One of two upright plates on a robot's turret base. It carries one end of the arm's shoulder shaft and the drive of the elbow crank. Datum: shoulder axis; x rearward, y up, in mm.

- Shaft end: 12 mm diameter, about 1.5 kN.
- Idler pin: 12 mm, pressed in, 71 from the axis on a line 13.5° below rearward; about 1.3 kN.
- Gearbox outside, 106 along that line: 40 mm pilot, four M5 on a 70 mm circle, at 45° to x and y, 24 Nm.
- Gear case inside, along that line: 5 mm dowel at 153; M4 screws at 45, 54 to either side, and at 142, 30 to either side.
- Turret base: edge 15 high from y = -87, x = -17 to 217. M6 threads at x = -5, 76.5 and 158; 5 mm dowels at x = 12 and 195; all at y = -79.5.
- Angle sensor inside at x = -35, two M3 screws at y = -7 and 7. Its 3 mm lead must pass a 112 mm gear that turns 4 mm from the plate.
- Outdoor use; one a year.

All neighbours bolt to two parallel faces, so a flat plate does it: 6 mm 6061, laser cut. The fits are then finished on the mill, because gear centres cannot rest on a laser's edge. At the shaft, 1.5 kN on 12 × 5.7 mm is 22 MPa, so 6 mm needs no boss.

The outline is a 65 mm radius round the shoulder, which covers the gear, and runs back to the gearbox and down to the base. One base dowel has a round hole and the other a slot with 0.4 mm room each way. The plate is located once and still goes on.

A 3 mm lead would nearly fill the 4 mm beside the gear. It lies in an arc groove 4 mm wide and 3.2 mm deep, with two M3 threads beside it for a guard. Two arc slots and a 6.1 mm hole near the top edge complete the plate. It is powder coated, with the fits masked.

The part in CadQuery (millimetres):

```python
"""Far turret plate. x = 0 is the turret's axis and y = 0 the ground, so the shoulder lies at (-30, 395); z = 6 is the inside."""

import math
import cadquery as cq

ROOF_Z = 279
MOTOR_PILOT_D = 40
RING = (55, 120, 15)
HUB_RISE = 14
HEAD = (10, 22, 4.5)
HEAD_R = 35
HEAD_PITCH = 14
GROOVE_R = 70
GROOVE_SWEEP = 46
GROOVE_W = 4
GROOVE_DEPTH = 3.2
GUARD_PITCH = 16
BASE_Z, BASE_T, BASE_FRONT, BASE_REAR = ROOF_Z + RING[2] + HUB_RISE, 15, -47, 187
BASE_SCREWS = (-35, 46.5, 128)
BASE_DOWELS = (-18, 165)
CHEEK_T = 6
CHEEK_R, CHEEK_SLOT_R, CHEEK_SLOTS = 65, 51, ((52, 27), (-30, 34))
CHEEK_BACK = [(BASE_REAR, 400), (50, 437), (49, 469)]
SHOULDER = cq.Vector(-30, 395)
LEVEL_ARM = cq.Vector(53, 65)
ARM_MODULE, ARM_TEETH, IDLER_TEETH, ARM_PINION_TEETH, MOTOR_ANGLE = 2, 54, 17, 18, -13.5  # one gear train in line on each turret plate
IDLER_AT = ARM_MODULE * (ARM_TEETH + IDLER_TEETH) / 2
ARM_CENTRES = IDLER_AT + ARM_MODULE * (IDLER_TEETH + ARM_PINION_TEETH) / 2
DOWEL_D = 5
IDLER_PIN = (12, 35)
GEARBOX_PCD = 70
CASE_SCREWS = [(45, -54), (142, -30), (142, 30), (45, 54)]
CASE_DOWEL = (153, 0)
SHAFT_END_D = 12
SMALL_PIVOT = (6, 10, 12)
CLEAR = {3: 3.4, 4: 4.5, 5: 5.5, 6: 6.6, 8: 9, 12: 13}
DOWEL_FLOAT = 0.4  # the second base dowel lies in a slot, with so much room each way


def polar(r, angle):
    return cq.Vector(r * math.cos(math.radians(angle)), r * math.sin(math.radians(angle)))


def heading(v):
    return math.degrees(math.atan2(v.y, v.x))


def circle_of(d, count, start=0):
    return [polar(d / 2, start + 360 * k / count) for k in range(count)]


def near(*points):
    """Selects the upright edges at the given corners of the plate."""
    first, *rest = [cq.selectors.NearestToPointSelector((x, y, CHEEK_T / 2)) for x, y in points]
    return sum(rest, first)


def tangent_point(corner, way):
    """Where the line from a corner touches the round of the shoulder; way = 1 is the anticlockwise side."""
    v = cq.Vector(*corner) - SHOULDER
    return SHOULDER + polar(CHEEK_R, heading(v) + way * math.degrees(math.acos(CHEEK_R / v.Length)))


def in_train(x, y):
    """A point given along and across the line of the gear train."""
    return SHOULDER + polar(x, MOTOR_ANGLE) + polar(y, MOTOR_ANGLE + 90)


def arc_slot(centre, r, start, sweep, width):
    """Outline of a slot with round ends along an arc."""
    middle, end = start + sweep / 2, start + sweep
    outer, inner = r + width / 2, r - width / 2
    first = centre + polar(outer, start)
    return (
        cq.Workplane("XY")
        .moveTo(first.x, first.y)
        .threePointArc(centre + polar(outer, middle), centre + polar(outer, end))
        .threePointArc(centre + polar(r, end) + polar(width / 2, end + 90), centre + polar(inner, end))
        .threePointArc(centre + polar(inner, middle), centre + polar(inner, start))
        .threePointArc(centre + polar(r, start) + polar(width / 2, start - 90), first)
        .close()
    )


ANCHOR = SHOULDER + LEVEL_ARM
IDLER, MOTOR = (SHOULDER + polar(r, MOTOR_ANGLE) for r in (IDLER_AT, ARM_CENTRES))
GEARBOX_SCREWS = [MOTOR + screw for screw in circle_of(GEARBOX_PCD, 4, 45)]
GROOVE = SHOULDER + cq.Vector(GROOVE_R - HEAD_R, -HEAD[1] / 2 - 2)  # centre of the arc that starts under the read head
HEAD_SCREWS = [SHOULDER + cq.Vector(-HEAD_R, way * HEAD_PITCH / 2) for way in (-1, 1)]
GUARD_SCREWS = [GROOVE + polar(GROOVE_R + way * GUARD_PITCH / 2, 180 + GROOVE_SWEEP / 2) for way in (-1, 1)]
PLATE_SCREWS, PLATE_DOWELS = ([cq.Vector(w, BASE_Z + BASE_T / 2) for w in ws] for ws in (BASE_SCREWS, BASE_DOWELS))
SENSOR_THREADS = HEAD_SCREWS + GUARD_SCREWS
CASE_THREADS = [in_train(*screw) for screw in CASE_SCREWS]
PLATE_FITS = [([SHOULDER], SHAFT_END_D), ([IDLER], IDLER_PIN[0] - 0.02), ([in_train(*CASE_DOWEL)], DOWEL_D - 0.02)]


def make_turret_plate():
    foot = (BASE_FRONT - 3, BASE_Z)
    top = tangent_point(CHEEK_BACK[2], 1)
    plate = (
        cq.Workplane("XY")
        .moveTo(*foot)
        .lineTo(BASE_REAR, BASE_Z)
        .lineTo(*CHEEK_BACK[0])
        .lineTo(*CHEEK_BACK[1])
        .lineTo(*CHEEK_BACK[2])
        .lineTo(top.x, top.y)
        .threePointArc(SHOULDER - cq.Vector(CHEEK_R, 0), tangent_point(foot, -1))
        .close()
        .extrude(CHEEK_T)
    )
    plate = plate.edges(near(CHEEK_BACK[0], CHEEK_BACK[2])).fillet(20)
    plate = plate.edges(near(CHEEK_BACK[1])).fillet(8)
    for start, sweep in CHEEK_SLOTS:
        plate = plate.cut(arc_slot(SHOULDER, CHEEK_SLOT_R, start, sweep, 7).extrude(CHEEK_T))

    for holes, d in (*PLATE_FITS, ([MOTOR], MOTOR_PILOT_D), ([ANCHOR], SMALL_PIVOT[0] + 0.1), (GEARBOX_SCREWS, CLEAR[5]), (PLATE_SCREWS, CLEAR[6]),
                     (PLATE_DOWELS[:1], DOWEL_D + 0.02), (SENSOR_THREADS, 3), (CASE_THREADS, 4)):
        plate = plate.cut(cq.Workplane("XY").pushPoints(holes).circle(d / 2).extrude(CHEEK_T))

    # A close fit across, and free along X, where the first dowel lies.
    slot_d = DOWEL_D + 0.02
    plate = plate.cut(cq.Workplane("XY").pushPoints(PLATE_DOWELS[1:]).slot2D(2 * DOWEL_FLOAT + slot_d, slot_d).extrude(CHEEK_T))

    groove = arc_slot(GROOVE, GROOVE_R, 180, GROOVE_SWEEP, GROOVE_W).extrude(GROOVE_DEPTH)
    return plate.cut(groove.translate((0, 0, CHEEK_T - GROOVE_DEPTH)))


result = make_turret_plate()
```
